- Shuts or opens a 25 mm vacuum line by a quarter turn, floating between two soft seats.
- Seats: each touches the ball in a ring from 13 to 14.5 mm radius about the pipe's axis. They must not be cut as the bore's edge passes.
- Driver: a flat tang from above, 5.9 mm thick and 15 mm wide over its round ends, with flats 13.8 mm wide, its tip 16 mm above the ball's centre. It lies along the pipe when shut and across it when open, and turns with up to 16 N m.
- When shut, the ball must be free to shift into the downstream seat.
- Room: a 42 mm cavity, whose gas must be pumped out while the valve is open.
- 16 bar or vacuum; air and nitrogen; 150 °C.
- 2,000 a year.

316 bar is turned, bored, milled, ground and polished, since the soft seats seal on its surface.

**Diameter.** At 40 mm the bore's lip and the shut seat band stay about 0.9 mm apart on the sphere. At 38 mm they would overlap.

**Ends.** Flats 30.6 mm apart, rounded at 0.8 mm, give the bore a blunt lip that rides over the seats.

**Slot.** It is 6 mm wide and open at both ends, so the shut ball can slide along the tang towards the downstream seat. Its floor lies 15 mm above the centre: 0.5 mm outside the seat band, and 1 mm below the tang's tip. At 16 N m the tang presses on it with 16,000 / (2 × 3 × 6.9² / 3) = about 170 MPa, below the 205 MPa yield at room temperature. At 150 °C the yield is about 160, so hot use is to be tested.

**Vent.** A 3 mm hole from the slot's floor to the bore lets the cavity pump down.

The model, in CadQuery:

```python
"""Ball."""

import cadquery as cq

BORE = 25
BALL_D, BALL_END, BALL_LIP_R = 40, 15.3, 0.8
SLOT_W, SLOT_FLOOR, VENT_D = 6, 15, 3  # the floor lies deeper than the tang can reach, so the vent stays open

ball = (
    cq.Workplane("YZ")
    .sphere(BALL_D / 2)
    .intersect(cq.Workplane("XY").box(2 * BALL_END, 2 * BALL_D, 2 * BALL_D))
    .faces("|X")
    .edges()
    .fillet(BALL_LIP_R)  # the lips ride over the seats
)

bore = cq.Workplane("YZ").circle(BORE / 2).extrude(BALL_D / 2, both=True)
slot = cq.Workplane("XY", origin=(0, 0, SLOT_FLOOR)).box(
    SLOT_W, BALL_D, BALL_D, centered=(True, True, False)
)
vent = cq.Workplane("XY").circle(VENT_D / 2).extrude(BALL_D)  # lets the body's cavity pump down

result = ball.cut(bore).cut(slot).cut(vent)
```
